A microscope's upper lamp hangs behind its objectives and moves with the head. This part carries the lamp and hides its leads. Sizes are distances behind the optical axis and heights above the focal plane.

- Lamp: a barrel with a 23 mm shoulder and an M16 x 1 thread from 2 to 6 mm beyond it. The shoulder's centre is 51.5 mm behind and 68 mm up. The beam leans 38° from vertical, toward the focal point.
- Holder: hollow, 28.6 mm wide. Its edge runs through (75.5, 59), (72, 101.5) and (49.5, 120.5).
- Fixing face on the holder: upright, 52 mm behind, with M3 threads 4.2 mm either side of centre at 110 mm.
- Leads: from the barrel's end to a sleeve in the holder's rear wall, 82.8 mm behind, 64.5 mm up and 4 mm left of centre. The holder is open below and 22 mm wide inside.
- Turret: turns within 32.3 mm of the axis, from 72 mm up.
- Heat: about 1 W from the LED.
- Hands work below it and may knock it.
- Indoors; 10,000 a year.

The lamp needs a fixed angle, a path for its heat and a cover for its wires. One aluminium casting can give all three. 10,000 a year pay for the die.

The housing is a shell, open along the whole edge that meets the holder. A single core can therefore form the inside and draw out to the rear. The side walls taper for this and are 2 mm thick at the rear. The notch at the heel leans 5°, so the die halves close there without scraping.

The wall that takes the lamp is square to the beam, so a straight tapped hole aims it. At 5 mm it is twice as thick as the 2.5 mm front wall. This gives the M16 x 1 thread three engaged turns and leads the LED's heat into the casting.

Two 3.4 mm holes in the front wall take the fixing screws. The open edge stops about 0.2 mm short of the holder, which leaves room for paint.

Without a floor, a gap of about 15 by 22 mm would stay open from below between the lamp wall and the holder's rear wall, and a finger could hook the leads that cross just above it. The lamp wall therefore carries a floor, 21 mm wide, that runs between the holder's sides to 82 mm behind the axis. It clears each side by about 0.5 mm. It thins from 3 mm at the lamp wall to 2 mm at its end, where its top is 61 mm up, so that it too leaves the die to the rear. The slots that remain beside it at the notch are about 3 mm high, too low for a finger.

Hands may knock the edges round the lamp's face, so these have a 1 mm radius. The barrel's 23 mm shoulder still sits wholly on the flat.

CAD program (CadQuery, mm):

```python
"""Lamp housing. y runs to the rear from the optical axis; z = 0 lies 64 mm below the focal plane."""

from math import cos, radians, sin, tan
import cadquery as cq

SIDES = (1, -1)  # right, left
DRAFT = 1
WALL = 2.5
CLEAR = {2: 2.4, 2.5: 2.9, 3: 3.4, 4: 4.5}
SLIDE_Z = 123
RING_Z = 184.5
HEAD_Z = 199
NECK_HALF = 14.3
GUSSET = [(75.5, SLIDE_Z), (72, 165.5), (49.5, RING_Z)]
LAMP_TILT = 38
LAMP_AT = (51.5, 132)
LAMP_FACE = 17
LAMP_M = 16
LAMP_WALL = 5
LAMP_SCREWS = [(s * 4.2, 174) for s in SIDES]
TONGUE_Y = GUSSET[2][0] + WALL
TONGUE_Z = 168
FLOOR_HALF = 10.5
FLOOR_T = 2
FLOOR_END = (82, 125)  # the top of its rear edge, just below the leads' sleeve
EDGE_R = 1
LAMP = cq.Plane(
    origin=(0, *LAMP_AT),
    xDir=(1, 0, 0),
    normal=(0, -sin(radians(LAMP_TILT)), -cos(radians(LAMP_TILT))),
)


def slope(angle):
    return tan(radians(angle))


def on_lamp(across, back):
    return LAMP.toWorldCoords((0, across, -back)).toTuple()[1:]


def on_tongue(z):
    return (TONGUE_Y - (z - TONGUE_Z) * slope(DRAFT), z)


def lamp_rim():
    """The lamp housing's open edge, which lies against the holder; the notch at its heel leans 5 degrees, for the die to shut on."""
    (leg_y, _), (knee_y, knee_z), (front, top) = GUSSET
    return [on_lamp(-LAMP_FACE, 0), on_lamp(-LAMP_FACE, 8), (leg_y - 0.6, 128.3), (knee_y - 0.2, knee_z - 0.1), (front, top - 0.3)]


def drafted(points, half, angle):
    """A side profile made solid, half wide each way at y = 76 and narrower towards the front, or with a negative angle towards the rear."""
    near, far = half - 76 * slope(angle), half + 24 * slope(angle)
    sides = (
        cq.Workplane("XY")
        .polyline([(-near, 0), (near, 0), (far, 100), (-far, 100)])
        .close()
        .extrude(HEAD_Z + 10)
    )
    return cq.Workplane("YZ").polyline(points).close().extrude(NECK_HALF, both=True).intersect(sides)


heel = on_lamp(-LAMP_FACE - 9, LAMP_WALL)
room = drafted(
    [on_tongue(156), on_lamp(LAMP_FACE - WALL, LAMP_WALL), heel, (90, heel[1]), (90, HEAD_Z), on_tongue(HEAD_Z)],
    NECK_HALF - 2,
    2.3,
)

lamp_hole = cq.Workplane(LAMP).circle(LAMP_M / 2).extrude(-LAMP_WALL)
screw_holes = (
    cq.Workplane("XZ", origin=(0, GUSSET[2][0], 0))
    .pushPoints(LAMP_SCREWS)
    .circle(CLEAR[3] / 2)
    .extrude(-(WALL + 1))
)

# The floor under the leads starts inside the lamp wall, and thins to the rear for the die
floor = drafted(
    [on_lamp(1 - LAMP_FACE, 0.5), on_lamp(1 - LAMP_FACE, LAMP_WALL - 0.5), FLOOR_END, (FLOOR_END[0], FLOOR_END[1] - FLOOR_T)],
    FLOOR_HALF,
    -DRAFT,
)

housing = (
    drafted([(GUSSET[2][0], 157), on_lamp(LAMP_FACE, 0), *lamp_rim()], NECK_HALF, DRAFT)
    .faces(cq.NearestToPointSelector((0, *LAMP_AT)))  # the lamp's face, whose edges hands may knock
    .edges()
    .fillet(EDGE_R)
    .cut(room)
    .cut(lamp_hole)
    .cut(screw_holes)
    .union(floor)
)

result = housing
```
